Two ball bearings, 10 × 26 × 8 mm, sit in a belt roller against shoulders that are 16 mm apart. A shoulder screw of 10 mm diameter passes through both and clamps their inner rings, and this part keeps those rings apart so that the clamp force does not load the balls. The inner rings are 15.1 mm across at their faces, and the roller's bore between the shoulders is 22 mm. The part stands still while the roller turns round it. With four rollers in a robot and 250 robots a year, 1000 are needed.

Length is the size that counts. At 16 mm, equal to the distance between the roller's shoulders, the inner rings stand exactly as far apart as the outer ones. A shorter part would let the screw press the balls sideways.

So it is a plain sleeve, turned from 303 stainless bar, parted off and then faced to length so that both ends are square.

The outside is 15 mm, just under the inner ring's 15.1 mm, so it uses nearly the whole ring face without reaching the seal, and it leaves 3.5 mm to the turning roller. The bore is 10.2 mm and slides over the screw's shoulder without locating on it. This leaves a ring of 95 mm² to carry the clamp force. Steel keeps its length under that force better than aluminium would.

CAD program (CadQuery, mm):

```python
"""Idler spacer."""

import cadquery as cq

IDLER_STANDOFF = 3.5
IDLER_SCREW_L = 35
IDLER_BORE = 10
IDLER_DRAW = 0.5
IDLER_BEARING = (10, 15.1, 26, 8)
IDLER_SPAN = IDLER_SCREW_L + IDLER_DRAW - IDLER_STANDOFF
SPACER_D = 15

outside = SPACER_D
inside = IDLER_BORE + 0.2
length = IDLER_SPAN - 2 * IDLER_BEARING[3]

result = (
    cq.Workplane("XY")
    .circle(outside / 2)
    .circle(inside / 2)
    .extrude(length)
)
```
